Gas for a tube furnace enters from below. This part hangs under the tube's lower cap and joins the supply, a needle valve and a relief valve. The relief valve must always be open to the tube, whatever the needle does.

- Cap: socket 10 mm across and 3 mm deep, in a flat face; welded.
- Supply, from the left: M10 x 1 stud, 8 mm long, with a face seal 11.9 mm across; port to ISO 9974-1.
- Needle valve, from the right: M10 x 1 nose, 6 mm long, with an 8 x 1.5 O-ring at its shoulder. The needle closes a 3 mm hole, 14 mm inside the port's face.
- Relief valve, from the left: the same nose and O-ring.
- Left-hand axes at least 25 mm apart, for 14 mm spanners.
- Nothing lower than 90 mm below the cap.
- Nitrogen, argon and methane; vacuum to 0.3 bar gauge.
- 150 a year.

One piece replaces a stack of fittings and their joints, each of which could leak. It is turned from 304 bar, then milled to 24 x 16 mm where the ports sit. A 9.9 mm spigot centres it in the cap for welding.

The relief port lies 26 mm below the cap and the valve 59 mm below, so the two left-hand axes are 33 mm apart. A 5 mm bore runs from the valve's chamber up past the relief port to the tube. The relief valve thus stays on the tube's side of the needle.

Supply and needle share one axis from opposite sides, and between them must remain the wall with the 3 mm seat. The supply port is drilled 12.5 mm deep. Started from the 24 mm block's side, it would break into the valve chamber. A round boss brings its face 5 mm further out, to 17 mm from the centre, and 2.5 mm of wall remains. The boss is 15.5 mm across, which also gives the face seal its seat.

The part in CadQuery (millimetres):

```python
"""Inlet body. Stem, relief tee and angle valve in one; z = 0 lies on the cap."""

from math import radians, tan
import cadquery as cq

THREAD_RELIEF = 2
TUBE_Z = 397
TUBE_END = 5
LOWER_FLANGE_Z = TUBE_Z - TUBE_END
BOSS_H, SPIGOT_D, SPIGOT_L = 2, 10, 3
INLET_BORE = 5
RELIEF_Z, INLET_Z, INLET_BLOCK, INLET_BAR, NECK_D = 364, 331, (24, 16, 20), 28, 16
INLET_FACE, INLET_BOSS, VALVE_BAR = 17, 15.5, 38
PORT_D = 10
PORT_PITCH = 1
PORT_THREAD = 9
PORT_RECESS = (10.8, THREAD_RELIEF)
PORT_MOUTH, LEAD_IN_ANGLE = 11.6, 30  # wider than the O-ring on its neck
INLET_TAPPED = 11
INLET_DRILLED = 12.5
SEAT_AT, SEAT_D, SEAT_L = 14, 3, 4
TEE_AT, VALVE_AT = (z - LOWER_FLANGE_Z + BOSS_H for z in (RELIEF_Z, INLET_Z))
INLET_BORE_END = VALVE_AT + INLET_BORE / 2


def port(x, z, floor):
    """M10 x 1 with a lead-in and a recess for its O-ring, sunk into the side face at x. Four turns engage, and bear as much as the hollow neck in them."""
    inward = -1 if x > 0 else 1
    mouth, recess = PORT_MOUTH / 2, PORT_RECESS[0] / 2
    thread, core = PORT_D / 2, (PORT_D - PORT_PITCH) / 2
    deep = (mouth - recess) / tan(radians(LEAD_IN_ANGLE))
    profile = [(0, 0), (0, mouth), (deep, recess), (PORT_RECESS[1], recess), (PORT_RECESS[1], thread),
               (PORT_THREAD, thread), (PORT_THREAD, core), (floor, core), (floor, 0)]
    return (
        cq.Workplane("XZ", origin=(x, 0, z))
        .polyline([(inward * depth, r) for depth, r in profile])
        .close()
        .revolve(360, (0, 0, 0), (1, 0, 0))
    )


def valve_room(x, z):
    """Port and seat of a needle valve; the port's core hole is its chamber."""
    seat = cq.Workplane("YZ", origin=(x, 0, z)).circle(SEAT_D / 2).extrude(-(SEAT_AT + SEAT_L))
    return port(x, z, SEAT_AT).union(seat)


def inlet_blank():
    """The inlet body as it leaves the lathe."""
    h, tee, valve, bar, neck = INLET_BLOCK[2], TEE_AT, VALVE_AT, INLET_BAR / 2, NECK_D / 2 - 0.25
    return (
        cq.Workplane("XZ")
        .polyline([(0, valve - h / 2), (VALVE_BAR / 2, valve - h / 2), (VALVE_BAR / 2, valve + h / 2), (neck, valve + h / 2), (neck, tee - h / 2), (bar, tee - h / 2),
                   (bar, tee + h / 2), (neck, tee + h / 2), (neck, 0), (SPIGOT_D / 2 - 0.05, 0), (SPIGOT_D / 2 - 0.05, SPIGOT_L), (0, SPIGOT_L)])
        .close()
        .revolve(360, (0, 0, 0), (0, 1, 0))
    )


(w, d, h), tee, valve = INLET_BLOCK, TEE_AT, VALVE_AT
flats = cq.Workplane("XY", origin=(0, 0, valve - h)).rect(w, d).extrude(SPIGOT_L + 1 - (valve - h))
boss = cq.Workplane("YZ", origin=(0, 0, valve)).circle(INLET_BOSS / 2).extrude(-INLET_FACE)
body = inlet_blank().intersect(flats).union(boss)

# Passages
body = body.cut(valve_room(w / 2, valve)).cut(port(-w / 2, tee, w / 2))
for bore, depth in ((PORT_D, INLET_TAPPED), (PORT_D - PORT_PITCH, INLET_DRILLED)):
    body = body.cut(cq.Workplane("YZ", origin=(-INLET_FACE, 0, valve)).circle(bore / 2).extrude(depth))
body = body.cut(
    cq.Workplane("XY", origin=(0, 0, INLET_BORE_END)).circle(INLET_BORE / 2).extrude(SPIGOT_L - INLET_BORE_END)
)

result = body
```
